Squeezed toward a valve's lever, this piece frees the lever from a toothed plate; let go, it locks it again. From its pivot, with the stem on the minus side: the pin is up to 6.7 mm across, between cheeks 20.4 apart. The plate lies 11 to 14 below, with tooth tips at −25.5, notch roots at −30.5 and notches 5 wide. A stud at −22, 7 above, stops it when locked. A spring, 12.5 inside and 15.5 outside, presses with 23 N, rising to 62 at full squeeze, at +32.5, 18 below, tilted 10 degrees, and a pip inside it ends the squeeze at 20 degrees. The lever's grip runs out to +178, and a pipe's crown lies 83 below. The notch pushes sideways with 1,670 N. Gloved hands, at most 50 N, outdoors, 12,000 a year.

Nose, heel, lug and long arm form one flat, branching shape, so it is sand cast in ductile iron, grade 600-3, parted on its middle plane and powder coated.

The nose is milled to 4.4 mm wide and reaches −30, so it stays 0.5 off the notch's root while the heel rests on the stud. It is 8 mm high. The side push gives 1,670 × 2.3 / 26 = about 150 MPa where its 3.5 mm fillets begin. At 20 degrees it swings below the plate with over 2 mm to spare.

The lug is 19.8 wide to sit between the cheeks, with a 6.8 mm hole that turns freely on the pin. The hole is plugged for coating, as 0.06 to 0.08 mm of powder a side would close it to about 6.66 mm, too tight for the widest pin. The arm is 163 mm long and slopes down 23.5 degrees, which leaves room for fingers and keeps its tip nearly 7 mm off the pipe, less the pivot's play. At full squeeze the spring gives about 62 N at 37 mm from the pivot, so the hand needs about 15 N near the tip. A round pip centres the spring and meets the lever's pip.

The model, in FreeCAD:

```python
"""Trigger."""

import FreeCAD as App
import Part
from FreeCAD import Vector
from math import cos, degrees, radians, sin, tan

STOCK = 2
DRAFT = 1.5
TOOTH_R, ROOT_R, NOTCH_W, NOTCH_CORNER = 56.5, 51.5, 5, 1.5
PIVOT_X = 82
CHEEK_GAP = 20.4
ARM_ANGLE, ARM_L, ARM_DROP = 23.5, 163, 6
ARM_W, ARM_T, ARM_TIP_W, ARM_TIP_T = 18, 7.8, 15, 6.2  # about 1.5 thicker toward the pivot, to bear a full grip
ARM_FRONT = -13.5  # the arm's underside at the nose
BLEND_W, BLEND_END, BLEND_R = 16.5, 30, 18  # the sweep from arm to lug
LUG_D, LUG_W, FIN_W = 17, CHEEK_GAP - 0.6, 11
LUG_HOLE = 6.8  # clears the ISO 8752 pin, which opens to 6.7 at most between the lever's walls
NOSE_X, NOSE_W, NOSE_FILLET = ROOT_R + 0.5 - PIVOT_X, NOTCH_W - 0.6, 3.5  # it stays off the notch's root
NOSE_TOP, NOSE_BOTTOM = -7, -15
HEEL_X = -22
HEEL_Z = 7
FIN_UNDER = [(-22, -15.5), (-10, -12.5), (0, -12.5)]
SPRING_D = 15.5
SPRING_TILT = 10
PIP_R = 5.5
SPRING_FOOT = (32.5, 0, -18)


def on_arm(along, below):
    """A place on the trigger's side view, measured along its arm and down from the pivot."""
    a = radians(ARM_ANGLE)
    return along * cos(a) - below * sin(a), -along * sin(a) - below * cos(a)


def upright_edges(shape):
    """The straight edges of a shape that run along Z."""
    return [e for e in shape.Edges if abs(e.tangentAt(e.FirstParameter).z) > 0.9]


def drafted_half(width, *corners):
    """A solid drafted from the parting plane toward -Y, from the corners of its side view and their radii.

    The corners run counterclockwise, with X to the right and Z up.
    """
    depth = Vector(0, -width, 0)
    inset = width * tan(radians(DRAFT))
    points = [Vector(x, 0, z) for (x, z), _ in corners]
    normals = []  # of the sides, pointing inward
    for point, following in zip(points, points[1:] + points[:1]):
        run = following - point
        run.normalize()
        normals.append(Vector(-run.z, 0, run.x))

    # conical walls at the rounded corners
    walls, slants = [], []
    for point, (_, radius), before, after in zip(points, corners, normals[-1:] + normals[:-1], normals):
        mitre = (before + after) * (1 / (1 + before.dot(after)))
        if radius:
            turn = before.cross(after)
            bend = radius if turn.y < 0 else -radius  # negative in a hollow corner
            centre = point + mitre * bend
            first, last = [(centre - n * bend, centre - n * (bend - inset) + depth) for n in (before, after)]
            walls.append(Part.makeLine(*first).revolve(centre, turn, degrees(before.getAngle(after))))
        else:
            first = last = (point, point + mitre * inset + depth)
        slants.append((first, last))

    # flat walls between them
    for (_, (a, b)), ((c, d), _) in zip(slants, slants[1:] + slants[:1]):
        walls.append(Part.Face(Part.makePolygon([a, c, d, b, a])))

    caps = []
    for y in (0, -width):
        rim = [e for wall in walls for e in wall.Edges if abs(e.CenterOfMass.y - y) < 1e-6]
        caps.append(Part.Face(Part.Wire(Part.sortEdges(rim)[0])))
    skin = Part.makeCompound(walls + caps)
    skin.sewShape()
    return Part.Solid(skin)


def trigger_casting():
    """The casting, built as one half and mirrored at the parting plane."""
    top, front = ARM_DROP, NOSE_X - STOCK
    a = radians(ARM_ANGLE)
    slope = Vector(sin(a), 0, cos(a))

    plan = Part.Face(Part.makePolygon([
        Vector(-9, -ARM_W / 2, 0),
        Vector(ARM_L, -ARM_TIP_W / 2, 0),
        Vector(ARM_L, ARM_TIP_W / 2, 0),
        Vector(-9, ARM_W / 2, 0),
        Vector(-9, -ARM_W / 2, 0),
    ])).extrude(Vector(0, 0, -30))
    plan = plan.makeFillet(ARM_TIP_W / 2 - 1, upright_edges(plan))
    plan.rotate(Vector(0, 0, 0), Vector(0, 1, 0), ARM_ANGLE)
    arm = drafted_half(
        ARM_W,
        ((front, ARM_FRONT), 0),
        (on_arm(3, top + ARM_T), 30),
        (on_arm(ARM_L + 2, top + ARM_TIP_T), 0),
        (on_arm(ARM_L + 2, top), 0),
        (on_arm(6, top), 10),
        ((front, NOSE_TOP - 1), 0),
    ).common(plan)
    # the rim of the arm's outer walls, without the parting plane
    rim = []
    for face in arm.Faces:
        u0, u1, v0, v1 = face.ParameterRange
        normal = face.normalAt((u0 + u1) / 2, (v0 + v1) / 2)
        if abs(normal.dot(slope)) < 0.01 and face.CenterOfMass.y < -0.1:
            for edge in face.Edges:
                tangent = edge.tangentAt((edge.FirstParameter + edge.LastParameter) / 2)
                if abs(tangent.dot(slope)) < 0.9:
                    rim.append(edge)
    arm = arm.makeFillet(2, rim)

    # the fin that carries nose and heel
    fin = drafted_half(
        FIN_W / 2,
        ((front, NOSE_BOTTOM), 0),
        (FIN_UNDER[0], 6),
        (FIN_UNDER[1], 6),
        (FIN_UNDER[2], 0),
        ((0, HEEL_Z - 2), 2),
        ((HEEL_X + 12, HEEL_Z - 2), 2),
        ((HEEL_X + 7, HEEL_Z + STOCK), 2),
        ((HEEL_X - 1, HEEL_Z + STOCK), 2),
        ((HEEL_X - 3, NOSE_TOP), 2),
        ((front, NOSE_TOP), 0),
    )
    # the arm's top sweeps up into the lug
    sweep_up = drafted_half(
        BLEND_W / 2,
        (on_arm(BLEND_END, top + 0.5), 0),
        (on_arm(BLEND_END / 2, top), BLEND_R),
        ((LUG_D / 2 - 1, 0), 0),
        ((-5, 0), 0),
        (on_arm(-4, top + 5), 0),
        (on_arm(BLEND_END, top + 3), 0),
    )
    lug = Part.makeCone(
        LUG_D / 2,
        LUG_D / 2 - LUG_W / 2 * tan(radians(DRAFT)),
        LUG_W / 2,
        Vector(0, 0, 0),
        Vector(0, -1, 0),
    )
    spring_seat = Part.makeCylinder(SPRING_D / 2, ARM_TIP_T, Vector(0, 0, -ARM_TIP_T)).fuse(Part.makeSphere(PIP_R))
    spring_seat.rotate(Vector(0, 0, 0), Vector(0, 1, 0), SPRING_TILT)
    spring_seat.translate(Vector(*SPRING_FOOT))

    half = fin.fuse(arm).fuse(sweep_up).fuse(lug).removeSplitter()
    return half.fuse(half.mirror(Vector(0, 0, 0), Vector(0, 1, 0))).removeSplitter().fuse(spring_seat)


# the nose is milled to a tooth that fits the notches
tooth = Part.makeBox(20, NOSE_W, 40, Vector(NOSE_X, -NOSE_W / 2, -20))
tooth = tooth.makeFillet(NOTCH_CORNER, upright_edges(tooth))
waste_end = TOOTH_R - PIVOT_X + NOSE_FILLET
waste = Part.makeBox(20, 30, 40, Vector(waste_end - 20, -15, -20)).cut(tooth)
waste = waste.makeFillet(
    NOSE_FILLET,
    [e for e in waste.Edges if abs(e.CenterOfMass.x - waste_end) < 0.001 and abs(e.CenterOfMass.y) < NOSE_W],
)

trigger = (
    trigger_casting()
    .cut(waste)
    .cut(Part.makeBox(22, LUG_W, 2 * STOCK, Vector(HEEL_X - 11, -LUG_W / 2, HEEL_Z)))
    .cut(Part.makeCylinder(LUG_HOLE / 2, 2 * LUG_W, Vector(0, -LUG_W, 0), Vector(0, 1, 0)))
    .removeSplitter()
)

result = trigger
Part.show(result)
```
